Design the sheet from which a servo motor's 114 mm stator stack is built. Radii and angles are from the motor's axis.
- Winding: four poles, three phases, 12 coils spread evenly. Each coil side has its own slot and holds 35 turns of two 0.7 mm wires, plus about 0.25 mm of insulation on the slot's walls. Coils are drawn in from the bore.
- Rotor: 61.0 mm across, to run with at least 0.4 mm clearance. Its magnets give 0.33 T at the bore.
- Shell: 104 mm bore. The stack is bonded in and sheds its heat there.
- A 3 mm dowel at the bottom reaches in to a radius of 50.4 mm and sets the stack's angle.
- The field alternates at up to 133 Hz.
- The sheets must be joined into one stack before winding.
- 342,000 sheets a year.

With 342,000 sheets a year a progressive die pays for itself. At 133 Hz, 0.5 mm M400-50A is thin enough, and 228 sheets make the stack.

Twelve coils with a slot for each side make 24 slots. The teeth keep an even width of 2.8 mm and carry about 0.33 × 8.1 / 2.8 = 0.95 T from the magnets. The slots widen outward to a round bottom, which suits a folded liner, and leave a 7.6 mm yoke. Their mouths are 2.6 mm wide, so the wires can be drawn in.

The 62 mm bore gives a running gap of 0.5 mm. The outside is 103.9 mm and leaves 0.1 mm on diameter for the bond.

Four round grooves on the back take weld seams, and a notch 3.2 mm wide and 2 mm deep takes the dowel. All five lie behind teeth, where the yoke has most iron.

The model, in CadQuery:

```python
"""Stator lamination."""

import math
import cadquery as cq

DOWEL_SLOT_W = 3.2
STACK_NOTCH_DEPTH = 2
SHEET_T = 0.5
STATOR_D, STATOR_BORE, WELD_GROOVE_D = 103.9, 62, 3
SLOTS = 24
SLOT_PITCH = 360 / SLOTS
TOOTH_W, SLOT_TOP, SLOT_CENTRE, SLOT_OPENING = 2.8, 32, 40.5, 2.6


def polar(r, angle):
    return r * math.cos(math.radians(angle)), r * math.sin(math.radians(angle))


HALF_SLOT = math.radians(SLOT_PITCH / 2)
SLOT_R = SLOT_CENTRE * math.sin(HALF_SLOT) - TOOTH_W / 2
WELD_GROOVES = [polar(STATOR_D / 2, 45 + 90 * k) for k in range(4)]


def slot_half_width(x):
    return (x * math.sin(HALF_SLOT) - TOOTH_W / 2) / math.cos(HALF_SLOT)


def slot_section(top):
    """A pear-shaped slot along +X, between teeth of even width."""
    x, y = SLOT_CENTRE - SLOT_R * math.sin(HALF_SLOT), SLOT_R * math.cos(HALF_SLOT)
    return (
        cq.Workplane("XY")
        .moveTo(x, y)
        .lineTo(top, slot_half_width(top))
        .lineTo(top, -slot_half_width(top))
        .lineTo(x, -y)
        .threePointArc((SLOT_CENTRE + SLOT_R, 0), (x, y))
        .close()
    )


slot = slot_section(SLOT_TOP).extrude(SHEET_T).val()
slots = (
    cq.Workplane("XY")
    .polarArray(0, SLOT_PITCH / 2, 360, SLOTS)
    .eachpoint(lambda loc: slot.moved(loc))
)
notch = (
    cq.Workplane("XY")
    .box(DOWEL_SLOT_W, 2 * STACK_NOTCH_DEPTH, SHEET_T, centered=(True, True, False))
    .edges("|Z")
    .fillet(SHEET_T)
    .translate((0, -STATOR_D / 2, 0))
)

lamination = (
    cq.Workplane("XY")
    .circle(STATOR_D / 2)
    .circle(STATOR_BORE / 2)
    .extrude(SHEET_T)
    .cut(slots)
    .polarArray(STATOR_BORE / 2, SLOT_PITCH / 2, 360, SLOTS)
    .rect(4, SLOT_OPENING)
    .cutBlind(SHEET_T)
    .pushPoints(WELD_GROOVES)
    .circle(WELD_GROOVE_D / 2)
    .cutBlind(SHEET_T)
    .cut(notch)
)

result = lamination
```
